- Keeps the foot of a steel valve spring from wearing into an aluminium cylinder head.
- Spring foot: 29 mm outside, 21.4 mm inside, ends ground flat.
- Pocket in the head: 30.5 mm in diameter with a flat floor. The spring's position allows 1 mm between its foot and that floor.
- A valve guide, 10.04 mm in diameter, stands up through the middle; the part is dropped over it.
- Spring force swings between 310 and 680 N, up to 3,750 times a minute.
- Hot oil, up to 130 °C.
- 600,000 a year, so it must cost next to nothing.

This is a flat washer, and the volume calls for one press stroke: stamped from 1 mm DC01 sheet, then tumbled to take off the burr that would dig into the aluminium.

The outside is 30 mm. It drops into the 30.5 mm pocket with 0.25 mm all round, so it can't wander, and the 29 mm spring stands wholly on it. The hole is 10.4 mm, which clears the guide by 0.18 mm a side.

Soft steel is enough. At 680 N the spring's ring of wire presses with 680 / (π × 25.2 × 3.8) = 2.3 MPa, and the washer rests flat on the floor, so it hardly bends.

The model, in FreeCAD:

```python
"""Spring seat."""

import FreeCAD as App
import Part
from FreeCAD import Vector

WASHER_D, WASHER_HOLE, WASHER_T = 30, 10.4, 1

washer = Part.makeCylinder(WASHER_D / 2, WASHER_T)
hole = Part.makeCylinder(WASHER_HOLE / 2, WASHER_T + 2, Vector(0, 0, -1))

result = washer.cut(hole)
Part.show(result)
```
